- Stiffens the tail of a lift platform's side plate round its rear pivot. One on each side, 200 a year.
- Datum: the pivot; y forward, z up. It lies on the plate's outer face.
- Pivot: 6 mm pin, ending 1.6 mm outside that face, in a bush of 8 mm outside diameter.
- The plate's rear edge is at y −13 up to z 10.5, and at −8 from z 15 to 50, with a slit between that runs in to y −1. Its lower edge is at z −16.
- A window in the plate starts at y 83 and reaches z 15; leave it open.
- M5 screws hold the plate to a box at y −1, z 24 and 39.
- The plate is 6 mm thick and has an M4 thread through it at y 117, z 42.
- A stalled lift pulls the plate down at the pivot with 1,500 N. Wet and gritty.

The pull enters at the pivot and is carried forward by the plate and, through the two M5 screws above the pivot, by the box. The extra metal therefore belongs there and forward along the plate's top. A flat piece of 1.5 mm 6061, laser-cut, puts it there without widening the platform much, and the pin's end comes out practically flush.

The tail follows the side plate's edge, slit included. The lower edge stops at y 77, then the outline slants up to y 129, which leaves the window open.

The pivot hole is 6.5 mm, clear of the pin, so the bush alone carries the load. The plate's own M5 screws clamp the rear, and one M4 hole at y 117 holds the front end down.

Held by its screws alone, the doubler would stiffen next to nothing at the pivot: its hole is clear of the pin and no screw holds it below z 24. So its whole face, but for a circle of 12 mm round the pivot, is bonded to the plate with structural epoxy. Both faces are abraded and degreased, the hole is centred on the bush, and the two are clamped until the epoxy has set, before the screws go in. The bare circle keeps epoxy out of the bush, where it would seize the pin.

The bush's seat in the plate still takes the whole 1,500 N, and bears it easily, at 1,500 / (8 × 6) = 31 MPa. From there on the two bend as one piece of 7.5 mm: sideways (7.5 / 6)³ = 1.95 times as stiff as the plate alone, and against the downward pull, which lies in the plate's own plane, 7.5 / 6 = 1.25 times. The doubler no longer comes off, so a worn bush is pulled out from the plate's inner side.

CAD program (build123d, mm):

```python
"""Doubler. x is forward, y up and z its thickness; the pivot lies at x = -135, y = 0."""

import math
from collections import namedtuple
from functools import cache
from build123d import *

def tan(angle):
    return math.tan(math.radians(angle))


EDGE = 0.4  # lead-in of shafts, seats and pin holes
SEAT_LEAD = (0.75, 30)
DOWEL_FLOAT = 1  # the slot for the second dowel of a pair is so much longer than wide
PITCH = {2: 0.4, 2.5: 0.45, 3: 0.5, 4: 0.7, 5: 0.8, 6: 1, 8: 1.25, 12: 1.5, 16: 1.5, 20: 1.5}
CLEARANCE = {2: 2.4, 2.5: 2.9, 3: 3.4, 4: 4.5, 5: 5.5, 6: 6.6, 8: 9}
PIVOT_Y = -135
PIN_D = 6
BOX_Y = (-143, 55)
BOX_Z = (16, 47)
LID_T = 3
PLATE_Z = (-16, BOX_Z[1] + LID_T)
DOUBLER_T = 1.5
PLATE_TAIL = [(BOX_Y[0], PLATE_Z[1], 3), (BOX_Y[0], 15, 1), (BOX_Y[0] + 7, 15, 2.1), (BOX_Y[0] + 7, 10.5, 2.1), (BOX_Y[0] - 5, 10.5, 3), (BOX_Y[0] - 5, PLATE_Z[0], 6)]
PLATE_SCREW_Z = (24, 39)
PLATE_SCREW_Y = (-136, 45, 275)
DOUBLER_SCREW = (-18, 42)


def up(z):
    return Plane.XY.offset(z)


def down(z):
    """Looks down; its y is the piece's y and its x the piece's -x."""
    return Plane((0, 0, z), x_dir=(-1, 0, 0), z_dir=(0, 0, -1))


Holes = namedtuple("Holes", "kind face points d depth through")


def drilled(face, points, d, depth, through=True):
    return Holes("drilled", face, points, d, depth, through)


def clear(face, points, screw, depth):
    return drilled(face, points, CLEARANCE[screw], depth)


def tap_drill(screw):
    return round(round((screw - PITCH[screw]) * 20) / 20, 2)


def spots(holes, lift=0):
    return [holes.face.location * Pos(x, y, lift) for x, y in holes.points]


def outline(*corners):
    """A polygon; a third number rounds that corner."""
    with BuildSketch() as flat:
        Polygon(*[c[:2] for c in corners], align=None)
        for x, y, *radius in corners:
            if radius:
                fillet(flat.vertices().sort_by_distance((x, y, 0))[0], radius[0])
    return flat.sketch


def section(*corners):
    """Half a section through a round piece, as (radius, z)."""
    return Plane.XZ * outline(*corners)


@cache
def hole_shape(kind, d, depth, through):
    if kind == "slotted":
        with BuildPart() as slot:
            extrude(oblong(d + DOWEL_FLOAT, d), -depth)
            extrude(down(0) * oblong(d + DOWEL_FLOAT + 2 * EDGE, d + 2 * EDGE), EDGE, taper=45)
        return slot.part
    r = d / 2
    if kind == "tapped" and not through:
        core, floor = tap_drill(d) / 2, depth + 2 * PITCH[d]
        wall = [(r, 0), (r, -depth), (core, -depth), (core, -floor), (0, -floor - 0.364 * core)]
    elif kind == "sunk":
        head, r = 1.12 * d, CLEARANCE[d] / 2
        wall = [(head, 0), (r, r - head), (r, -depth), (0, -depth)]
    elif kind == "reamed" and not through:
        wall = [(r + EDGE, 0), (r, -EDGE), (r, -depth), (r - 0.1, -depth), (r - 0.1, -depth - 0.6), (0, -depth - 0.6 - 0.364 * (r - 0.1))]
    elif kind in ("reamed", "bored"):
        wall = [(r + EDGE, 0), (r, -EDGE), (r, -depth), (0, -depth)]
    elif kind == "seat":
        wall = [(r + SEAT_LEAD[0] * tan(SEAT_LEAD[1]), 0), (r, -SEAT_LEAD[0]), (r, -depth), (0, -depth)]
    else:
        wall = [(r, 0), (r, -depth), (0, -depth)]
    with BuildPart() as hole:
        revolve(section((0, 0), *wall), Axis.Z)
    return hole.part


def drill(patterns):
    """Cuts named hole patterns into the piece that is being built."""
    for holes in patterns.values():
        shape = hole_shape(holes.kind, holes.d, holes.depth, holes.through)
        with Locations(*spots(holes)):
            add(shape, mode=Mode.SUBTRACT)


def oblong(length, width, at=(0, 0)):
    with BuildSketch() as flat:
        with Locations(at):
            SlotOverall(length, width)
    return flat.sketch


def plate_screws(*stations):
    return [(y, z) for y in stations for z in PLATE_SCREW_Z]


DOUBLER_HOLES = {
    "screws": clear(up(DOUBLER_T), plate_screws(PLATE_SCREW_Y[0]), 5, DOUBLER_T),
    "end screw": clear(up(DOUBLER_T), [DOUBLER_SCREW], 4, DOUBLER_T),
    "pivot": drilled(up(DOUBLER_T), [(PIVOT_Y, 0)], PIN_D + 0.5, DOUBLER_T)}  # clear of the pin; the doubler is bonded to the plate, but for a circle of 12 mm round this hole

with BuildPart() as plate:
    extrude(outline(*PLATE_TAIL, (-58, PLATE_Z[0], 3), (-58, 12, 5), (-6, 36, 5), (-6, PLATE_Z[1], 3)), DOUBLER_T)
    drill(DOUBLER_HOLES)

result = plate.part
```
